Please design the plate that carries a small robot car's four drives and its upper deck. Datum: plate centre, x forward, y left, heights from its top face.

- Wheels: 65 mm diameter, 25.8 wide, centred at x ±54, y ±67.6, axles 11.25 up.
- Gearboxes stand on the plate, held by upright stems 11 × 3 mm at x ±33.4, y ±28.1 (pushed up from below) and y ±49.9 (slid in from the side). Their 18 mm heads grip a 3 mm plate from below.
- Clamp screws run across, 2.5 up: 5.6 mm heads outboard from y ±51.4, M3 nuts (5.5 across flats, 2.4 thick) inboard from y ±26.6. No spanner reaches these nuts.
- M3 posts at ±92, ±75.5, screwed from below. One may take 10 N.

A head can press up with 25 N. The car spins about the datum in a 290 mm lane. Indoor use, 2,000 a year, no tooling budget.

The plate is flat and full of openings, and there is no money for tools, so I laser-cut it from 3 mm acrylic, the thickness the heads grip.

It is 160 mm wide with ends on a 128 mm radius about the centre, so it spins within 256 mm. The wheel notches run from x 16 to 86.6. At plate level the tyre ends at 84.5, which leaves 2.1 mm. Their inner edge is at y 51.4, so the low screw heads hang beside the plate instead of fouling it.

The stem slots are 11.2 × 3.4 mm, closed inboard and open outboard. The nuts would sit 0.25 mm into the plate, so each gets a seat engraved 0.3 mm deep, which also stops it turning.

A slot in each rear corner leaves a strip outside it. If that strip alone takes 10 N from a rear post 37 mm away, 370 N mm on about 10 mm of net width gives 25 MPa, against about 70 at break. That narrowest section is at the strip's foot, from the slot's end through the last hole of the row to the corner of the rear recess.

An oval, a triangle and four 12.5 mm holes lie along the centreline.

The part in CadQuery (millimetres):

```python
"""Lower deck. Here z = 0 is its underside; the top face, from which the brief gives heights, is at z = 3."""

from math import atan2, cos, degrees, dist, radians, sin, sqrt, tan
import cadquery as cq

SHEET = 3
DECK_W, END_R, CORNER_R = 160, 128, 6
RECESS_X, RECESS_W, RECESS_FLARE, RECESS_R = -114.5, 68, 22, 2
POST_X, POST_Y = 92, 75.5
M3_CLEAR = 3.4
HOLE = 3
ROW_PITCH, ROW_ANGLE, ROW_HOLES = 7, 27.5, 6          # a row runs inward from each post
END_ROW_X, FRONT_ROW_Y, REAR_HOLE_Y = 108, (0, 9, 17, 25), 25
REAR_SLOT_L = 37.5
CORNER_SLOT = ((-102.5, 38), (-89.4, 63.6))
CORNER_HOLE = (-87.5, 46.5)
NOTCH_X0, NOTCH_X1, NOTCH_R = 16, 86.6, 6
WIRE_HOLE, WIRE_HOLE_X = 12.5, (23, 53)
OVAL_X, OVAL = -87, (30, 50)
TRIANGLE_APEX, TRIANGLE_BASE, TRIANGLE_W, TRIANGLE_R = 81, 100.3, 46, 2.5
LOWER_PAIRS = ((-87.5, 31), (-92.7, 35.3), (0, 65))
NUT_SEAT, ENGRAVED = (4.4, 3), 0.3                     # sinks each lower nut, so that the gearbox stands on the deck
STEM_W = 11
SLOT_PLAY = (0.2, 0.4)                                 # in the deck: on the stem's width, and on its thickness
BOX_W = 18.8
MOUNT_X = -20.6
WHEELBASE, MOTOR_Y = 108, 39                           # leaves 2 between the tails of the two motors of a side; their mounts' play takes 0.6
AXLE_X = WHEELBASE / 2
HALF = BOX_W / 2
SPINE_Y = MOTOR_Y + HALF + SHEET
BRACKET_X = AXLE_X + MOUNT_X
NUT_SEAT_AT = (BRACKET_X, MOTOR_Y - HALF - SHEET - NUT_SEAT[1] / 2)


def pairs(*points):
    """Each point, left and right."""
    return sorted({(x, side * y) for x, y in points for side in (1, -1)})


def fours(*points):
    """Each point, left and right, front and rear."""
    return pairs(*[(end * x, y) for x, y in points for end in (1, -1)])


def slot_between(a, b, width):
    return (
        cq.Workplane("XY")
        .pushPoints([((a[0] + b[0]) / 2, (a[1] + b[1]) / 2)])
        .slot2D(dist(a, b) + width, width, degrees(atan2(b[1] - a[1], b[0] - a[0])))
        .extrude(SHEET)
    )


def deck_blank():
    """The outline and the holes at both ends, which the two decks share."""
    flare = END_R * tan(radians(RECESS_FLARE))
    row = [(POST_X + k * ROW_PITCH * sin(radians(ROW_ANGLE)), POST_Y - k * ROW_PITCH * cos(radians(ROW_ANGLE))) for k in range(1, ROW_HOLES + 1)]
    corner_x, corner_y = sqrt(END_R**2 - (DECK_W / 2) ** 2), DECK_W / 2
    blank = (
        cq.Workplane("XY")
        .moveTo(-corner_x, -corner_y)
        .lineTo(corner_x, -corner_y)
        .threePointArc((END_R, 0), (corner_x, corner_y))
        .lineTo(-corner_x, corner_y)
        .threePointArc((-END_R, 0), (-corner_x, -corner_y))
        .close()
        .extrude(SHEET)
        .edges("|Z")
        .fillet(CORNER_R)
        .polyline([
            (RECESS_X, -RECESS_W / 2),
            (RECESS_X, RECESS_W / 2),
            (RECESS_X - END_R, RECESS_W / 2 + flare),
            (RECESS_X - END_R, -RECESS_W / 2 - flare),
        ])
        .close()
        .cutBlind(SHEET)
        .edges("|Z")
        .filter(lambda e: e.Center().x < RECESS_X + 1)
        .fillet(RECESS_R)
        .pushPoints(fours((POST_X, POST_Y)))
        .circle(M3_CLEAR / 2)
        .cutBlind(SHEET)
        .pushPoints(fours(*row) + pairs(*[(END_ROW_X, y) for y in FRONT_ROW_Y], (-END_ROW_X, REAR_HOLE_Y), CORNER_HOLE) + [(0, 0)])
        .circle(HOLE / 2)
        .cutBlind(SHEET)
        .pushPoints([(-END_ROW_X, 0)])
        .slot2D(REAR_SLOT_L, HOLE, 90)
        .cutBlind(SHEET)
    )
    for side in (1, -1):
        blank = blank.cut(slot_between(*[(x, side * y) for x, y in CORNER_SLOT], HOLE))
    return blank


# Wheel notches
deck = (
    deck_blank()
    .pushPoints(fours(((NOTCH_X0 + NOTCH_X1) / 2, SPINE_Y + DECK_W / 2)))
    .rect(NOTCH_X1 - NOTCH_X0, DECK_W)
    .cutBlind(SHEET)
    .edges("|Z")
    .filter(lambda e: e.geomType() == "LINE" and abs(e.Center().y) > SPINE_Y - 0.01 and NOTCH_X0 - 0.01 < abs(e.Center().x) < NOTCH_X1 + 0.01)
    .fillet(NOTCH_R)
)

# A closed slot for each inner bracket, an open one for each outer bracket
deck = (
    deck.pushPoints(fours(*[(BRACKET_X, MOTOR_Y + way * (HALF + SHEET / 2)) for way in (1, -1)]))
    .rect(STEM_W + SLOT_PLAY[0], SHEET + SLOT_PLAY[1])
    .cutBlind(SHEET)
)

# Windows and holes
window = (
    cq.Workplane("XY")
    .polyline([(TRIANGLE_APEX, 0), (TRIANGLE_BASE, -TRIANGLE_W / 2), (TRIANGLE_BASE, TRIANGLE_W / 2)])
    .close()
    .extrude(SHEET)
    .edges("|Z")
    .fillet(TRIANGLE_R)
)
deck = (
    deck.pushPoints(fours(*[(x, 0) for x in WIRE_HOLE_X]))
    .circle(WIRE_HOLE / 2)
    .cutBlind(SHEET)
    .pushPoints([(OVAL_X, 0)])
    .ellipse(OVAL[0] / 2, OVAL[1] / 2)
    .cutBlind(SHEET)
    .cut(window)
    .pushPoints(pairs(*LOWER_PAIRS))
    .circle(HOLE / 2)
    .cutBlind(SHEET)
)

# An engraved seat beside each inner bracket, in which the lower nut lies on a flat
deck = (
    deck.faces(">Z")
    .workplane(origin=(0, 0, SHEET))
    .pushPoints(fours(NUT_SEAT_AT))
    .rect(*NUT_SEAT)
    .cutBlind(-ENGRAVED)
)

result = deck
```
